One corner of a robot's cabinet needs a removable skin, 200 a year, that carries the main isolator and a service port. Measure from the sharp corner of the outer faces, which is rounded to 40 mm, and up from the skin below. Seen from outside, the end lies to the right of the long side. Neighbours begin at 455 mm on the long side, 466 mm on the end and 468 mm up. Frame threads M4 lie on the long side at 55 and 432 mm, each 27 and 447 mm up; on the end at 55, 258 and 454 (27 up), 457 (229 up), 55, 252 and 454 (447 up). The long side shows a 94 mm square isolator recess at 254, 297 up, held from behind at ±63 and ±35 mm. The end has a port, 56 × 84 mm, at 346, 321 up, its cover's M4 screws at (34, 48) and (−34, −48) from its centre, and an M18 sensor at 320, 405 up.

A single sheet round the corner leaves no seam there to trap dirt. I cut it flat from 1.52 mm DC01 with every opening in it, roll the corner to 40 mm outside radius, and powder coat it. The sides end at 453 and 464 mm, 2 mm short of their neighbours, and the sheet is 463 mm high.

Eleven 6 mm holes face the frame's M4 threads. A welded frame of this size can be 1 mm out, and the usual 4.5 mm holes would leave the screws only 0.25 mm of play each way, so some might not start; 6 mm gives 1 mm each way. The screws are M4 button screws with a 9.4 mm flange, which still covers a hole that sits 1 mm off centre; a plain 7.6 mm head wouldn't. The isolator's opening is 94 mm square with 12 mm corners. Beside it, four 3 mm holes take pressed-in studs, so the recess is held from behind and can't be undone from outside.

The port's two cover screws need thread, which 1.52 mm sheet can't give, so their holes are 5.4 mm for clinch nuts. The sensor passes an 18.4 mm hole and is held by its own nut.

CAD program (FreeCAD, mm):

```python
"""Isolator panel, in the cabinet's axes: the brief's sharp corner is at x = 560, y = -320, and the top of the skin below at z = 383.
From that corner the long side runs toward -x and the end toward +y."""

import math
import FreeCAD as App
import Part
from FreeCAD import Vector

SKIN = 1.52
SEAM = 2  # gap between neighbouring panels
FRAME_HOLE = 6  # gives an M4 screw 1 mm each way, for a welded frame; its flange of 9.4 covers the hole
CLINCH_HOLE = 5.4
X, Z = Vector(1, 0, 0), Vector(0, 0, 1)
HALF_L = 560
HALF_W = 320
SONAR_THREAD = 18
BAND_TOP = 383
PANEL_TOP = 850
CABINET_R = 40
BAY_X = 106
END_SEAM = 145
ISOLATOR_AT = (306, 680)
ISOLATOR_W = 94
END_EYE_Z = 788
PORT_AT, PORT_COVER = (26, 704), (84, 112)
POST_SCREW_Z = 612


def corners(x, y, at=(0, 0)):
    return [(at[0] + a * x, at[1] + b * y) for a, b in ((1, 1), (-1, 1), (-1, -1), (1, -1))]


def window(w, h, r, at, face):
    """A cutter through the skin, with rounded corners."""
    box = Part.makeBox(w, h, SKIN + 2, Vector(at[0] - w / 2, at[1] - h / 2, -SKIN - 1))
    upright = [e for e in box.Edges if e.BoundBox.ZLength > SKIN]
    return box.makeFillet(r, upright).transformed(face.toMatrix())


def holes(points, d, face):
    """Cutters through the skin."""
    return [Part.makeCylinder(d / 2, SKIN + 2, Vector(u, v, -SKIN - 1)).transformed(face.toMatrix())
            for u, v in points]


# the skin's outer faces toward -y and +x; on them, z is the second coordinate
SIDE_FACE = App.Placement(Vector(0, -HALF_W, 0), App.Rotation(X, 90))
FAR_END = App.Placement(Vector(HALF_L, 0, 0), App.Rotation(Z, 90) * App.Rotation(X, 90))

SIDE_ROWS = [(128, 830), (505, 830), (128, 410), (505, 410)]
END_ROWS = [(-265, 830), (-68, 830), (134, 830), (END_SEAM - 8, POST_SCREW_Z), (134, 410), (-62, 410), (-265, 410)]

PORT_SCREWS = [(PORT_AT[0] + u, PORT_AT[1] + v) for u, v in [(34, 48), (-34, -48)]]
END_SENSOR = (0, END_EYE_Z)
ISOLATOR_STUDS = corners(ISOLATOR_W / 2 + 16, 35, ISOLATOR_AT)


def corner_skin(x0, y1, z0, z1):
    """A folded sheet around the +x, -y corner."""
    cx, cy = HALF_L - CABINET_R, -HALF_W + CABINET_R
    inside = CABINET_R - SKIN
    c = math.cos(math.radians(45))

    def bend(r):
        return Vector(cx, cy - r, z0), Vector(cx + r * c, cy - r * c, z0), Vector(cx + r, cy, z0)

    outer, inner = bend(CABINET_R), bend(inside)
    start, start_in = Vector(x0, -HALF_W, z0), Vector(x0, -HALF_W + SKIN, z0)
    end, end_in = Vector(HALF_L, y1, z0), Vector(HALF_L - SKIN, y1, z0)
    section = Part.Wire([
        Part.LineSegment(start, outer[0]).toShape(),
        Part.Arc(*outer).toShape(),
        Part.LineSegment(outer[2], end).toShape(),
        Part.LineSegment(end, end_in).toShape(),
        Part.LineSegment(end_in, inner[2]).toShape(),
        Part.Arc(inner[2], inner[1], inner[0]).toShape(),
        Part.LineSegment(inner[0], start_in).toShape(),
        Part.LineSegment(start_in, start).toShape(),
    ])
    return Part.Face(section).extrude(Vector(0, 0, z1 - z0))


panel = corner_skin(BAY_X + SEAM / 2, END_SEAM - SEAM / 2, BAND_TOP + 2 * SEAM, PANEL_TOP)

cuts = [window(PORT_COVER[0] - 28, PORT_COVER[1] - 28, 4, PORT_AT, FAR_END)]
cuts += holes(PORT_SCREWS, CLINCH_HOLE, FAR_END)
cuts += holes([END_SENSOR], SONAR_THREAD + 0.4, FAR_END)
cuts += holes(SIDE_ROWS, FRAME_HOLE, SIDE_FACE)
cuts += holes(END_ROWS, FRAME_HOLE, FAR_END)
cuts.append(window(ISOLATOR_W, ISOLATOR_W, 12, ISOLATOR_AT, SIDE_FACE))
cuts += holes(ISOLATOR_STUDS, 3, SIDE_FACE)

result = panel.cut(cuts)
Part.show(result)
```
